A hand-turned screw moves a short carriage that sets guides and stops on machines. This part sits in the carriage and turns the screw's rotation into travel.

- Screw: stainless steel, Tr10x2 right hand, 9.95 mm over the crests.
- Seat: a pocket in the aluminium carriage, 16.5 mm wide and 20 mm deep along the screw. It is open at the carriage's upper and lower faces, each 16 mm from the screw's axis.
- Pocket floor: 10 mm thick, with an 11 mm hole for the screw and two M5 threads, 10.5 mm above and below its axis.
- Nothing may stand out of the pocket, because the carriage runs up against an end block.
- Load: 700 N along the screw, either way; 100 N while turning.
- Lost motion in the thread: about 0.1 mm when new.
- Dry, dusty indoor use, never lubricated.
- 2,000 a year. We have no moulds with rotating cores.

The thread must run dry on stainless steel, so I choose acetal, ordered in a PTFE-filled bearing grade. The body is injection moulded. A moulded thread would need a rotating core, so the thread is cut afterwards, with 0.1 mm of backlash.

The block is 19.5 mm long and lies 0.5 mm below the pocket's mouth. Countersinks at both ends leave about 8.4 working turns of 27.5 mm² each. At 700 N the flank pressure is 700 / 231 = 3.0 MPa.

Two M5 cap screws hold the nut to the pocket floor. They carry the load when it pulls the carriage away from the nut. Their heads sit in recesses 5.5 mm deep, so they stay clear of the end block. Clearance holes let the nut centre on the screw before tightening.

Slots and round holes are cored from the floor side to thin the heavy corners, which would otherwise sink. The slots stop 1.5 mm short of the head recesses. The sides draft 0.5° both ways from the middle.

CAD program (CadQuery, mm):

```python
"""Lead nut, centred on the screw's axis at mid-length: z runs along the screw to the pocket's mouth, x points up."""

from math import radians, tan
import cadquery as cq

CLEAR = {3: 3.4, 4: 4.5, 5: 5.5, 6: 6.6}  # clearance holes, ISO 273
BLOCK_L = 30
EDGE = 0.5
PLAY = 0.2
PINCH_D = 5
HEAD_BORE = 9
POCKET_L = 20
DRAFT = 0.5
SCREW_D = 10
LEAD = 2
ROOT_D = 7.5
FLANK = 15
MINOR_D, NUT_ROOT_D, NUT_ROOT_W, MOUTH_D = 8, 10.5, 0.7, 10.6  # inside thread, with 0.1 of backlash
THREAD_DEPTH = (SCREW_D - ROOT_D) / 2
NUT_L, NUT_W, NUT_H, NUT_R = 19.5, 16, 31.6, 1
NUT_SCREW_PITCH = 21
NUT_SINK = 5.5
NUT_CORE, NUT_CORE_GRID, NUT_CORE_L = (9.4, 2.4), (19.2, 10.6), 12.5  # coring
NUT_PIN_D, NUT_PIN_GRID = 2.8, (11.6, 10.6)  # deeper coring beside the thread
GATE_D, GATE_DEPTH = 3, 0.1
WALL = 1.5


def thread_turn(root_d, root_w, way):
    """One turn of the Tr10x2 groove, which opens outward (way 1) or inward (-1)."""
    root, rise = root_d / 2, THREAD_DEPTH + EDGE
    mouth = root_w / 2 + rise * tan(radians(FLANK))
    return (
        cq.Workplane("XZ")
        .polyline([(root, root_w / 2), (root, -root_w / 2), (root + way * rise, -mouth), (root + way * rise, mouth)])
        .close()
        .sweep(cq.Wire.makeHelix(LEAD, LEAD, root), isFrenet=True)
    )


def thread_phase(x):
    """How far beyond x, here a place along the screw, its next crest stands upward."""
    return (LEAD / 2 - x) % LEAD


def countersunk(blank, length):
    """The blank with both mouths of its thread opened to beyond the root."""
    r = MOUTH_D / 2
    for way in (1, -1):
        cone = cq.Solid.makeCone(0, r, r, cq.Vector(0, 0, way * (length / 2 - r)), cq.Vector(0, 0, way))
        blank = blank.cut(cq.Workplane(obj=cone).rotate((0, 0, 0), (0, 0, 1), 45))
    return blank


def nut_moulding():
    nut = (
        cq.Workplane()
        .placeSketch(cq.Sketch().rect(NUT_H, NUT_W).vertices().fillet(NUT_R))
        .extrude(NUT_L / 2, both=True, taper=DRAFT)
        .faces("<Z or >Z")
        .edges()
        .fillet(EDGE)
    )
    nut = (
        nut.faces(">Z")
        .workplane()
        .rarray(NUT_SCREW_PITCH, 1, 2, 1)
        .circle(HEAD_BORE / 2)
        .cutBlind(-NUT_SINK, taper=DRAFT)
    )
    nut = (
        nut.faces("<Z")
        .workplane()
        .rarray(NUT_SCREW_PITCH, 1, 2, 1)
        .circle((CLEAR[PINCH_D] + PLAY) / 2)
        .cutBlind(-NUT_L, taper=DRAFT)
    )
    nut = (
        nut.faces("<Z")
        .workplane()
        .rarray(*NUT_CORE_GRID, 2, 2)
        .slot2D(*NUT_CORE)
        .cutBlind(-NUT_CORE_L, taper=DRAFT)
    )
    nut = (
        nut.faces("<Z")
        .workplane()
        .rarray(*NUT_PIN_GRID, 2, 2)
        .circle(NUT_PIN_D / 2)
        .cutBlind(-(NUT_L - WALL), taper=DRAFT)
    )
    gate = cq.Workplane("YZ", origin=(NUT_H / 2 - GATE_DEPTH, 0, 0)).circle(GATE_D / 2).extrude(2 * GATE_DEPTH)
    return countersunk(nut.cut(gate), NUT_L)


NUT_X = 2 * BLOCK_L - POCKET_L + NUT_L / 2

bore = cq.Workplane().circle(MINOR_D / 2).extrude(NUT_L / 2, both=True).rotate((0, 0, 0), (0, 0, 1), 90)
piece = nut_moulding().cut(bore)

turn, turns = thread_turn(NUT_ROOT_D, NUT_ROOT_W, -1).val(), int(NUT_L / LEAD / 2) + 2
grooves = [turn.moved(cq.Location((0, 0, thread_phase(NUT_X) + k * LEAD))) for k in range(-turns, turns)]

result = cq.Workplane(obj=piece.val().cut(*grooves).clean())
```
